- Turning table that carries welding fixtures and takes their return current.
- Datum: axis, top face; angles from +X.
- Fixtures: 100 mm spigot; twelve M12 on 550 mm from 5 degrees, and twelve on 640 mm from 20 degrees; pins of 12 and 16 mm on 640 mm, at 5 and 185 degrees.
- Below: a 350 mm hub under an insulating disc. Eighteen M12 screws on 320 mm sit in insulating bushes, 15 mm outside, with 27.5 mm flanges; screw stack 11.5 mm high. Dowel: 10 mm at (0, 160).
- Centring sleeve: 111.9 mm, entering 8.8 mm from below.
- Copper ring: twelve M6 from below, on 464 mm.
- Zero pin: 10 mm, 297.5 mm out at 75 degrees.
- The 683 mm seam beneath needs cover from spatter.
- Load: 500 kg, 200 mm off centre.
- 10 a year.

Current must enter through the top face, so the plate is S235, blackened and left unpainted.

A 750 mm disc leaves 55 mm outside the larger bolt circle and covers the seam by 33 mm all round. With the load on the 640 mm circle, a 20 mm plate bends to about 22 MPa at the hub's edge.

The 20 mm also has to house the screws. Counterbores of 28 x 13 mm sink the heads 1.5 mm below the face and leave 7 mm under the bush flanges. The holes are 15.5 mm, so the bushes keep screw and plate apart.

Underneath, a 112 mm recess, 9 mm deep, takes the sleeve. The M6 holes are blind, so no spatter reaches their threads from above.

The laser-cut blank is faced, bored, drilled and tapped. Spigot bore and pin holes are finished to H7, and the unequal pins let a fixture go on only one way.

The model, in CadQuery:

```python
"""Faceplate. Blackened and not painted, so that the work lies on metal; eighteen screws at 17 kN hold 5800 N m on the insulator."""

import math
import cadquery as cq

BREAK, LEAD_IN = 0.5, 1  # broken edges and lead-in chamfers
FACE_D = 750
FACE_T = 20
FACE_PCD = 320
FACE_N = 18
FACE_CBORE = (28, 13)
FIXTURE_RINGS, FIXTURE_N, FIXTURE_M = [(550, 5), (640, 20)], 12, 12  # circle and first angle of the tapped holes; a bolt has 25 mm of room or more under each
LOCATOR_PCD, LOCATOR_ANGLE, LOCATOR_DS = 640, 5, (12, 16)  # H7, and unequal, so that a fixture goes on one way only
MASTER_PCD, MASTER_ANGLE, MASTER_D = 595, 75, 10  # H7, between the fixture circles: a diamond pin through the faceplate into a bush in the fixed seat plate below masters zero
PILOT_D = 100  # H7 bore of hub and faceplate
DOWEL_SLIP = 10.2
FACE_DOWEL = (0, FACE_PCD / 2)
INSULATOR_PLAY = 0.5
SLEEVE_D = 112
SLEEVE_RECESS = 9
COLLAR = (12.4, 15, 9)
COLLAR_HOLE = COLLAR[1] + INSULATOR_PLAY
SLIP_RING_PCD = 464
SLIP_RING_N = 12
SLIP_RING_M = 6
CORE = {2.5: 2.05, 4: 3.3, 5: 4.2, 6: 5, 8: 6.8, 10: 8.5, 12: 10.2, 20: 17.5}
DRILL_POINT = 140


def circle_points(pcd, count=1, first=0):
    angles = [math.radians(first + 360 * k / count) for k in range(count)]
    return [(pcd / 2 * math.cos(a), pcd / 2 * math.sin(a)) for a in angles]


FACE_SCREWS = circle_points(FACE_PCD, FACE_N)
FIXTURE_HOLES = [p for pcd, first in FIXTURE_RINGS for p in circle_points(pcd, FIXTURE_N, first)]
LOCATORS = circle_points(LOCATOR_PCD, 2, LOCATOR_ANGLE)
MASTER_AT = circle_points(MASTER_PCD, 1, MASTER_ANGLE)[0]
SLIP_RING_SCREWS = circle_points(SLIP_RING_PCD, SLIP_RING_N)
FACE_DOWELS = [(FACE_DOWEL, DOWEL_SLIP), (MASTER_AT, MASTER_D), *zip(LOCATORS, LOCATOR_DS)]


def turned(*corners):
    """The solid that a closed outline of (radius, z) sweeps about Z."""
    return cq.Workplane("XZ").polyline(corners).close().revolve(360, (0, 0, 0), (0, 1, 0))


def blind_hole(d, depth, drill_d, drill_depth):
    """A tapped or reamed hole up from z = 0, with the drilled hole and its point beyond."""
    point = drill_d / 2 / math.tan(math.radians(DRILL_POINT / 2))
    return turned((0, 0), (d / 2, 0), (d / 2, depth), (drill_d / 2, depth), (drill_d / 2, drill_depth), (0, drill_depth + point))


def chamfered_bore(d, thickness, size):
    """Goes down from z = 0 through a plate, with a lead-in at each mouth."""
    r = d / 2
    return turned((0, 0), (r + size, 0), (r, -size), (r, size - thickness), (r + size, -thickness), (0, -thickness))


SLIP_RING_THREAD = (13, CORE[SLIP_RING_M], 16)

plate = turned(
    (PILOT_D / 2 + LEAD_IN, 0),
    (FACE_D / 2 - LEAD_IN, 0),
    (FACE_D / 2, -LEAD_IN),
    (FACE_D / 2, LEAD_IN - FACE_T),
    (FACE_D / 2 - LEAD_IN, -FACE_T),
    (SLEEVE_D / 2 + LEAD_IN, -FACE_T),  # for the centring sleeve
    (SLEEVE_D / 2, LEAD_IN - FACE_T),
    (SLEEVE_D / 2, SLEEVE_RECESS - FACE_T),
    (PILOT_D / 2, SLEEVE_RECESS - FACE_T),
    (PILOT_D / 2, -LEAD_IN),
)

plate = (
    plate.faces(">Z").workplane(origin=(0, 0, 0))
    .pushPoints(FACE_SCREWS)
    .cboreHole(COLLAR_HOLE, FACE_CBORE[0], FACE_CBORE[1])
    .faces(">Z").workplane(origin=(0, 0, 0))
    .pushPoints(FIXTURE_HOLES)
    .cskHole(FIXTURE_M, FIXTURE_M + 2 * BREAK, 90)
)

slip_ring_hole = blind_hole(SLIP_RING_M, *SLIP_RING_THREAD)
for x, y in SLIP_RING_SCREWS:
    plate = plate.cut(slip_ring_hole.translate((x, y, -FACE_T)))

for (x, y), d in FACE_DOWELS:
    plate = plate.cut(chamfered_bore(d, FACE_T, BREAK).translate((x, y, 0)))

result = plate
```
